- Fixed contact of a knife switch; carries 1000 A.
- Datum: middle of a slot on the front face of a copper bar 6 thick. The slot is 48.2 × 6.2, along the bar. The tongue is fixed in it for good.
- Behind the bar an insulator has a groove 51 × 6.2, 3.5 deep, with a pocket 16 × 12, 2.5 deep, at its middle.
- Two blades, 40 wide, straddle the tongue with their centreline 44 above the bar. They turn on a pivot 95 along the bar, also 44 above it, and their tips pass the datum by 10.5.
- Off the tongue the blades stand 5.6 apart or less, and the tongue must spread them to 6.
- A steel lever between the blades stops 60.1 above the bar.
- Fault load: 240 N sideways at blade height.
- Number needed: 15,000 a year.

The blades ask for a plate 6 mm thick, and the current for about 300 mm² at its root. Copper strip 51 wide gives 306 mm². Above 12 mm it tapers to 25 at the head, which ends at 60 as the lever's stop.

The blades arrive closer together than the tongue is thick. Its nose is therefore ground at 12° on both faces, down to 3.6 mm at the edge, and its near corner is slanted by 20° for the swinging blades.

The tenon goes through the bar and 3 mm into the insulator's groove, which keeps the tongue in line. Three lugs a side are staked down on the bar's front. Behind, only the middle 12 mm is riveted over, which leaves the rest of the seam open for brazing.

At the staking scars, where 5 mm of thickness is left, 240 N gives about 46 MPa.

The part in FreeCAD (millimetres):

```python
"""Contact tongue."""

import FreeCAD as App
import Part
from FreeCAD import Vector
from math import cos, radians, sin, tan

BOTH = (-1, 1)
BLOCK_FRONT = 56
BAR_T = 6
BAR_FRONT = BLOCK_FRONT + BAR_T
TONGUE_UP, TONGUE_T, TONGUE_ROOT, TONGUE_TIP, TONGUE_KINK, TONGUE_R = 47.5, 6, 51, 25, 12, 1.5
CONTACT_H = 60
NOSE_L, ENTRY = 11, 20  # the head's corner towards the pivot, at -x, is cut to the slant of the entering blades
BEVEL, BEVEL_ANGLE = 1.2, 12  # lead-in round that nose, to spread the open blades
TENON_L = 48
KEY_H = 3
RIVET_L, RIVET_W, RIVET_H = 12, 9, 2  # only its middle is riveted over, so that the seam lies open
LUG_L, LUG_W, LUG_H, LUG_PITCH = 11, 2.5, 1, 18.5
SCAR_H, SCAR_DEPTH = 5, 0.5  # where the staking punch shaves each lug from the tongue
PIVOT, SWING = Vector(-TONGUE_UP, 106, 0), 48  # the swing gives a break of over 30 mm
STOP_ARM = 22
STOP_COLLAR = 9
PIVOT_H = PIVOT.y - BAR_FRONT
CRADLE = Vector(STOP_ARM * cos(radians(SWING)), STOP_ARM * sin(radians(SWING)) + PIVOT_H, 0)  # the open stop, which is on the hinge tongue; here it only picks the corner that stays square


def prism(points, direction):
    return Part.Face(Part.makePolygon(points + points[:1])).extrude(direction)


def tongue_outline():
    """A tongue's corners about the middle of its root."""
    root, tip, foot, tenon = TONGUE_ROOT / 2, TONGUE_TIP / 2, TENON_L / 2, BAR_T + KEY_H
    return [(-root, 0), (-foot, 0), (-foot, -tenon), (foot, -tenon), (foot, 0), (root, 0),
            (root, TONGUE_KINK), (tip, CONTACT_H), *NOSE, (-root, TONGUE_KINK)]


def rounded(x, y):
    """The tongue's corners above the bar are round, but for the head's corner away from the pivot, which stays square."""
    return y > 1 and (Vector(x, y, 0) - CRADLE).Length > STOP_COLLAR


NOSE = [(NOSE_L - TONGUE_TIP / 2, CONTACT_H), (-TONGUE_TIP / 2 - 1, CONTACT_H - (NOSE_L + 1) * tan(radians(ENTRY)))]


def tongue_plate():
    plate = prism([Vector(x, y, -TONGUE_T / 2) for x, y in tongue_outline()], Vector(0, 0, TONGUE_T))
    # the upright edges are those centred on the middle plane
    corners = [e for e in plate.Edges
               if abs(e.CenterOfMass.z) < 0.01 and rounded(e.CenterOfMass.x, e.CenterOfMass.y)]
    plate = plate.makeFillet(TONGUE_R, corners)
    x, y = NOSE[0]
    start = x - TONGUE_ROOT / 2
    for slant in (0, ENTRY):
        for s in BOTH:
            wedge = prism([Vector(start, y, s * (TONGUE_T / 2 - BEVEL)),
                           Vector(start, y, s * TONGUE_T / 2),
                           Vector(start, y - BEVEL / tan(radians(BEVEL_ANGLE)), s * TONGUE_T / 2)],
                          Vector(TONGUE_ROOT, 0, 0))
            plate = plate.cut(wedge.rotated(Vector(x, y, 0), Vector(0, 0, 1), slant))
    return plate


plate = tongue_plate()

lugs, scars = [], []
lug_z, lug_chamfer = TONGUE_T / 2 + LUG_W, LUG_H / 2
for middle in (-LUG_PITCH, 0, LUG_PITCH):
    x = middle - LUG_L / 2
    lugs.append(prism([Vector(x, 0, -lug_z), Vector(x, 0, lug_z),
                       Vector(x, LUG_H - lug_chamfer, lug_z), Vector(x, LUG_H, lug_z - lug_chamfer),
                       Vector(x, LUG_H, -lug_z + lug_chamfer), Vector(x, LUG_H - lug_chamfer, -lug_z)],
                      Vector(LUG_L, 0, 0)))
    for s in BOTH:
        scars.append(Part.makeBox(LUG_L, SCAR_H, 2 * SCAR_DEPTH,
                                  Vector(x, LUG_H, s * TONGUE_T / 2 - SCAR_DEPTH)))

tongue = plate.multiFuse(lugs).removeSplitter()
for scar in scars:
    tongue = tongue.cut(scar)
tongue = tongue.cut(Part.makeBox(RIVET_L, KEY_H, TONGUE_T,
                                 Vector(-RIVET_L / 2, -BAR_T - KEY_H, -TONGUE_T / 2)))
tongue = tongue.fuse(Part.makeBox(RIVET_L, RIVET_H, RIVET_W,
                                  Vector(-RIVET_L / 2, -BAR_T - RIVET_H, -RIVET_W / 2)))

result = tongue.removeSplitter()
Part.show(result)
```
